Glue drips and loose screws must stay out of the guides below a robot's moving table. A fixed cover spans them, and the table straddles it.

Heights are from the deck, lengths from the front pair of posts.
- Four posts with M4 threads, tops at 15: x ±55, at 0 and 507.
- Opening to cover: 140 wide from 12 to 490, then 68 wide to 532.
- The deck is free from 20 ahead of the front posts to 32 behind the rear ones. There its edge rounds off; the base ends at 38.
- The table passes above: ceiling at 18, 177 wide inside.
- The saddle passes below: top at 9, screw heads on it up to 12 and as far as 65 from the middle, with two grooves 5 wide at x ±73.25, floor at 4.5.
- A hand may lean on its middle with 200 N; it must not stay bent.
- Comes off upward with a hand key, once the table is off.
- 300 a year.

Between saddle and table there are 9 mm, and only 6 over the saddle's screw heads, so the cover has to be thin, yet it spans 507 mm with nothing in between. A flat sheet would sag. I fold a skirt down each long side, 10.5 deep over the top, into the saddle's grooves.

With 200 N at the middle the moment is 200 × 507 / 4 = 25.4 N m. The section, 148 wide and 1.5 thick, has about 890 mm⁴, which gives some 265 MPa at the skirts' lower edge. That rules out soft DC01; S355 holds it. The cover gives about 3 mm, more than the 1.5 over the grooves, so it can rub on the saddle while someone leans on it.

Front and rear fold down to 0.5 above the deck's level. The rear fold hangs over the deck's rounded edge, so the gap there is about 2. Reliefs at the skirts' ends let all the bends be made in one laser-cut blank. The cut edges are brushed before powder coating.

The part in CadQuery (millimetres):

```python
"""Y cover. Comes off from above, to clean and grease the Y axis. Its screws' flat heads are painted with it and pass under the table. The deck lies at z = 94, the front posts at y = 45."""

import cadquery as cq

BASE_D = 590
DECK_Z = 94
Y_COVER_W, Y_COVER_Y, Y_COVER_Z, Y_COVER_NOSE = 148, 26, 110.5, 13.5
Y_COVER_T = 1.5
Y_COVER_BEND = 4
Y_COVER_SKIRT = 10.5
Y_COVER_POST_X = 55
Y_COVER_POST_YS = (45, 552)
Y_COVER_POSTS = [(x, y) for x in (-Y_COVER_POST_X, Y_COVER_POST_X) for y in Y_COVER_POST_YS]
EDGE_BREAK = 0.2  # on the cut edges
CLEAR = {3: 3.4, 4: 4.5, 5: 5.5, 8: 9}


def folded(plane, left, right, low, top, t, radii):
    """The section of a sheet folded down at its left and right, with these outside radii."""
    r0, r1 = radii
    return (
        plane.moveTo(left, low)
        .lineTo(left, top - r0)
        .tangentArcPoint((left + r0, top), relative=False)
        .lineTo(right - r1, top)
        .tangentArcPoint((right, top - r1), relative=False)
        .lineTo(right, low)
        .lineTo(right - t, low)
        .lineTo(right - t, top - r1)
        .tangentArcPoint((right - r1, top - t), relative=False)
        .lineTo(left + r0, top - t)
        .tangentArcPoint((left + t, top - r0), relative=False)
        .lineTo(left + t, low)
        .close()
    )


def break_edges(sheet, t, size):
    """Chamfers the open sheet part wherever a skin meets a cut face, which is no wider than t."""
    return (
        sheet.faces()
        .filter(lambda face: face.Area() < t * sum(edge.Length() for edge in face.Edges()) / 2)
        .edges()
        .filter(lambda edge: abs(edge.Length() - t) > 1e-3)  # not the edges across the thickness
        .chamfer(size)
    )


half, bend, low = Y_COVER_W / 2, Y_COVER_BEND, DECK_Z + 0.5
skirt = (Y_COVER_Y + Y_COVER_NOSE + 4, BASE_D - 8)

cover = folded(
    cq.Workplane("YZ"), Y_COVER_Y, BASE_D, low, Y_COVER_Z, Y_COVER_T, (Y_COVER_NOSE, bend)
).extrude(half, both=True)

# room for the skirts, with a relief at each end
room_x = half - (bend + 1) / 2
room_y = (skirt[0] + skirt[1]) / 2
room = (
    cq.Workplane("XY", origin=(0, 0, Y_COVER_Z))
    .pushPoints([(-room_x, room_y), (room_x, room_y)])
    .rect(bend + 1, skirt[1] - skirt[0] + 4)
    .extrude(-Y_COVER_T)
)

skirts = folded(
    cq.Workplane("XZ", origin=(0, skirt[1], 0)),
    -half, half, Y_COVER_Z - Y_COVER_SKIRT, Y_COVER_Z, Y_COVER_T, (bend, bend),
).extrude(skirt[1] - skirt[0])

cover = break_edges(cover.cut(room).union(skirts), Y_COVER_T, EDGE_BREAK)

screws = (
    cq.Workplane("XY", origin=(0, 0, Y_COVER_Z))
    .pushPoints(Y_COVER_POSTS)
    .circle(CLEAR[4] / 2)
    .extrude(-Y_COVER_T)
)

result = cover.cut(screws)
```
